Each eye of a toy robot shows as an evenly lit ring in a black visor. The light comes from four small lamps on a board behind it.

- Datum: centre of the head, depth forward. The eye's axis lies 8.7 mm to the side, at mid height.
- Lamps: on the board's front face at depth 11, on a circle of 4.95 mm radius round the eye's axis, at 45° to the vertical.
- Visor: a shell 2.6 mm thick. Its slot widens by 0.6° per side toward the front; carried back to depth 12.8, behind the shell, it would be 11.6 mm outside and 8.2 inside. The part is glued into it.
- Two visor webs, 1.2 mm wide, cross the slot above and below the pupil. Their front lies 1.85 mm under the head's surface.
- Head surface: nearly a ball, 24.2 mm in radius and 24.6 deep. The visor's face lies 0.8 mm under it.
- No load; indoor use.
- 400,000 a year, half of them for the other eye.

Four lamps seen directly would look like four dots. The part is therefore a tube and not a thin ring: its foot stands at depth 12.8, 1.8 mm over the board, and the light mixes over 7 to 11 mm on its way to the front. Milky, tinted PC scatters it and gives the colour.

The tube is 11.4 mm outside and 8.4 inside at the foot, which leaves 0.1 mm to the visor all round. It thickens forward by 0.6° per side, as the slot does, so it goes in from the front and leaves the mould the same way. Only the glue in the 0.1 mm gap keeps it from coming out again.

A slot 1.4 mm wide straddles the visor's webs from behind. It stops 1.05 mm short of the front, so the visible ring is unbroken. The lamps stand at 45° to it.

The front follows the head's curve. That curve is round about the head's fore-and-aft axis, so half a turn about this axis makes the same piece fit the other eye.

CAD program (CadQuery, mm):

```python
"""Eye ring."""

import math
import cadquery as cq

HEAD_R = 24.2
HEAD_DEEP = 24.6
HEAD_FULL = 2.2
FACE_SUNK = 0.7
EYE_X, EYE_D, PUPIL_D = 8.7, 11.6, 8.2
EYE_WEB = 1.2
EYE_FACE = 1.05
EYE_FOOT = 12.8


def tan(degrees):
    return math.tan(math.radians(degrees))


def fullness(n):
    """How far a curve's handles reach for a section of fullness n: 2 is an ellipse, 5 nearly square."""
    return (8 * 2 ** (-1 / n) - 4) / 3


def skull(inset=0):
    r, deep, k, past = HEAD_R - inset, HEAD_DEEP - inset, fullness(HEAD_FULL), 0.6 + 0.2 * inset
    poles = [(past, r + past * tan(2)), (-k * deep, r - k * deep * tan(2)), (-deep, k * r), (-deep, 0)]
    return (
        cq.Workplane("YZ")
        .bezier(poles)
        .lineTo(past, 0)
        .close()
        .revolve(360, (0, 0, 0), (1, 0, 0))
    )


def eye_ring(x):
    """The ring's tube, which thins toward the lamps."""
    outer, inner = (EYE_D - 0.2) / 2, (PUPIL_D + 0.2) / 2
    lean = (26 - EYE_FOOT) * tan(0.6)
    return (
        cq.Workplane("YZ", origin=(x, 0, 0))
        .polyline([(-EYE_FOOT, inner), (-EYE_FOOT, outer), (-26, outer + lean), (-26, inner - lean)])
        .close()
        .revolve(360, (0, 0, 0), (1, 0, 0))
    )


def eye_webs(x, play):
    """Two webs behind the ring's face hold the pupil."""
    return (
        cq.Workplane("XZ", origin=(x, -10, 0))
        .rect(EYE_WEB + play + 2 * 0.1, 18 + 2 * 0.1)
        .extrude(16, taper=0.6)
        .intersect(skull(FACE_SUNK + EYE_FACE + 0.1 - play / 2))
    )


def make_eye_ring():
    """A light guide of milky, tinted PC: it stands over four lamps, mixes their light on its way, and shows a full ring."""
    return eye_ring(EYE_X).intersect(skull(FACE_SUNK)).cut(eye_webs(EYE_X, 0.2))


result = make_eye_ring()
```
